- A hot gas duct in a vacuum furnace ends here and must stay closed against a fixed, cold seal while it grows.
- Datum: the duct's rear edge. The duct is a 3 mm drum of 304, with a bore of radius 540 mm.
- The seal is a split spring ring, 3 mm thick and 30 mm deep on the radius, centred 46 mm in front of the datum. It is free to shift sideways. It closes to radius 510, and springs out to 519 when free. It then hangs 14 mm low on a fixed hub, and so reaches 533 mm below the duct's axis.
- A fixed disc of radius 504 stands just before the ring, its front face 52 mm ahead of the datum.
- At full heat the duct moves 18 mm backward over the ring, and grows 7.7 mm on the radius here. It stands on rails below, so its axis also rises by 8.4 mm.
- For assembly the duct slides backward onto the free ring, which nobody can reach to squeeze.
- The thin drum needs something to hold this end round.
- Yearly number: 12.

One spun profile in 3 mm sheet does three jobs.

First it seals. A straight bore of radius 510 runs for about 34 mm. The ring needs 18 mm of travel and its own 3 mm, which leaves about 5 mm cold and 9 mm hot before the bends. As the bore grows by 7.7 mm, the ring follows, since it springs out by 9. It also rides up with the bore by 8.4 mm, and is deep enough to lap the disc still by 8 mm at the top. At the bottom the hot bore clears the disc by 5 mm.

Then it finds the ring. Behind the bore a 45° funnel opens to about radius 537. The free ring hangs low and reaches 533 at the bottom, so the funnel passes over it there with 4 mm to spare, then lifts it and squeezes it shut as the duct slides on.

Last, it stiffens the drum. A lip turns in to radius 496 at the front, and a skirt of radius 540 fits the drum's bore and stands 4 mm out for the weld. The lip is narrower than the fixed disc, but stays 11 mm ahead of it even at full heat.

Spun as a shallow pan whose floor is then cut out, it has no seam across the sealing bore. 304 matches the drum, so both grow alike.

CAD program (build123d, mm):

```python
"""Drum mouth, about the y axis, with +y to the rear. The brief's datum, the duct's rear edge, lies at y = 1282."""

from build123d import *

DRUM_T = 3
OUTER_R = 543
MOUTH_R, MOUTH_LIP, MOUTH_Y, MOUTH_BEND = 510, 496, (1200, 1245, 1272, 1286), 6  # the outer drum's rear end: lip, bore for the plenum ring, funnel, skirt


def mouth_line():
    """The middle of the sheet, as (radius, y)."""
    bore, skirt = MOUTH_R + DRUM_T / 2, OUTER_R - 1.5 * DRUM_T
    with BuildLine(mode=Mode.PRIVATE) as middle:
        FilletPolyline((MOUTH_LIP, MOUTH_Y[0]), *zip((bore, bore, skirt, skirt), MOUTH_Y), radius=MOUTH_BEND + DRUM_T / 2)
    return middle.line


with BuildPart() as mouth:  # keeps the drum round; its funnel finds the plenum ring and closes it
    with BuildSketch() as section:
        trace(mouth_line(), DRUM_T)
    revolve(section.sketch, Axis.Y)

result = mouth.part
```
